A 10 mm shaft turns in two ball bearings (10 × 19 × 5 mm) that stand 9 mm apart. It is the pivot of an autosampler's needle arm. An M4 screw in the shaft's end clamps pulley, upper inner race and lower inner race against a shoulder, with up to 2.5 kN. Design what goes between the two inner races, so that this force does not load the balls. The inner races are 12.9 mm across. A fixed ring with a 16 mm bore, also 9 mm long, keeps the outer races apart; it surrounds the space and must not be touched. The arm swings through 270° at up to half a turn per second; the pivot runs dry and at room temperature. 2,000 pieces a year.

Without a solid path between the inner races, the screw would pull them together and press the balls sideways into their tracks. A plain sleeve, 9 mm long like the gap, takes the force instead.

Its outside is 12.6 mm, just under the races' 12.9 mm, so it bears on the inner races alone and clears the fixed ring by 1.7 mm. The bore of 10.1 mm slides over the shaft. That leaves 44.6 mm² of section: 2,500 N give 56 MPa, about a fifth of what 6061-T6 bears before it yields. Steel would bring nothing here.

Turning from bar suits a round part whose only critical features are two parallel end faces and the length between them. They are faced to length, because a skewed end would tilt the races and make the arm run stiffly. The length must match the fixed ring's within 0.02 mm: the bearings have only a few hundredths of play along the shaft, and a sleeve that is shorter than the ring by more than that would let the screw load the balls after all.

CAD program (CadQuery, mm):

```python
"""Inner spacer. Takes the theta screw's clamping force past the balls."""

import cadquery as cq

SKIRT_Z = 155
HUB_TOP = 175

HUB_LIP = SKIRT_Z + 1
SPACER_L = HUB_TOP - HUB_LIP - 10

spacer = cq.Workplane("XY").circle(6.3).circle(10.1 / 2).extrude(SPACER_L)

result = spacer
```
